This screw collar clamps a pouring spout on to a glass laboratory bottle and lets the spout turn until it is tight. Heights in mm from the bottle's rim, up positive.

- Neck: GL45, DIN 168 thread of pitch 4, right hand, single start; clear down to -24. A cap's thread for it is 45.3 across the roots.
- Spout flange: 38 across, flat top at +10.2. The collar bears on it.
- Hub on the flange: 22.5 across, 2.5 high. The collar must centre it within 0.3 a side.
- Stem above: 19 across, bent 45° on a centreline radius of 18. The collar goes on over its free end and round the bend.
- Hand torque is 1 to 2 N m, at times 3, giving 370 N of clamp. Gloves may be wet.
- It stays out of the liquid, but is autoclaved at 121 °C.
- Quantity: 3,000 a year.

PP bears the autoclave, and a threaded cap in this number suits injection moulding on an unscrewing core.

The ceiling is 3 thick and sits 27 above the mouth, so the skirt ends 16.8 below the rim, well clear of 24. The bore is 45.3 for the thread, with a tapered lead-in from 46.2 over the first 6.

The hole is 23. That centres the 22.5 hub with 0.25 a side, and leaves 2 a side round the stem. A 1.5 chamfer on its lower edge lets the collar tilt as it passes the bend.

Outside, 60 ribs give a wet glove its hold. They run along the pull, so they need no slides, and fade out below the top edge. A smooth band 4 high at the mouth takes the gate. The wall between ribs stays at 2.0 or more after 0.7° of draft.

CAD program (FreeCAD, mm):

```python
"""Collar. z = 0 is its mouth, 16.8 below the bottle's rim when screwed down; z points up."""

import FreeCAD as App
import Part
from FreeCAD import Vector
from math import radians, tan

THREAD_D = 45.3
COLLAR_D, COLLAR_H, BAND_H = 52, 30, 4
CEILING = 3
MOUTH_D = 46.2
MOUTH_H = 6  # tapered lead-in ahead of the thread
HOLE_D = 23
HOLE_CHAMFER = 1.5  # lets the collar tilt round the elbow
TOP_FILLET = 1.2
INSIDE_FILLET = 1
RIBS, RIB_H, RIB_LAND, RIB_TOP, RIB_RUNOUT = 60, 1, 0.3, 28.7, 0.8
RIB_SUNK = 0.1
DRAFT = 0.7
EDGE = 0.5


def rim(shape, radius, z):
    """The circular edges of this radius at height z."""
    return [e for e in shape.Edges if isinstance(e.Curve, Part.Circle)
            and abs(e.Curve.Radius - radius) < 1e-4 and abs(e.Curve.Center.z - z) < 1e-4]


slope = tan(radians(DRAFT))
root = COLLAR_D / 2 - RIB_H
section = [(MOUTH_D / 2, 0), (COLLAR_D / 2, 0), (COLLAR_D / 2 - slope * BAND_H, BAND_H), (root - slope * BAND_H, BAND_H),
           (root - slope * COLLAR_H, COLLAR_H), (HOLE_D / 2, COLLAR_H), (HOLE_D / 2, COLLAR_H - CEILING + HOLE_CHAMFER),
           (HOLE_D / 2 + HOLE_CHAMFER, COLLAR_H - CEILING), (THREAD_D / 2, COLLAR_H - CEILING), (THREAD_D / 2, MOUTH_H)]
profile = Part.Face(Part.makePolygon([Vector(x, 0, z) for x, z in section + section[:1]]))
collar = profile.revolve(Vector(0, 0, 0), Vector(0, 0, 1), 360)
collar = collar.makeFillet(TOP_FILLET, rim(collar, root - slope * COLLAR_H, COLLAR_H))
collar = collar.makeFillet(INSIDE_FILLET, rim(collar, THREAD_D / 2, COLLAR_H - CEILING))
collar = collar.makeFillet(EDGE, rim(collar, COLLAR_D / 2, 0))

rib_sections = []
for z, height in ((BAND_H, RIB_H), (RIB_TOP - RIB_RUNOUT, RIB_H), (RIB_TOP, RIB_H / 4)):
    foot = root - slope * z - RIB_SUNK
    half = foot * tan(radians(180 / RIBS)) - RIB_SUNK / 2
    rib_sections.append(Part.makePolygon([
        Vector(foot, -half, z), Vector(foot + height, -RIB_LAND / 2, z),
        Vector(foot + height, RIB_LAND / 2, z), Vector(foot, half, z), Vector(foot, -half, z)]))
rib = Part.makeLoft(rib_sections, True, True)
ribs = [rib.rotated(Vector(0, 0, 0), Vector(0, 0, 1), i * 360 / RIBS) for i in range(RIBS)]

result = collar.multiFuse(ribs).removeSplitter()
Part.show(result)
```
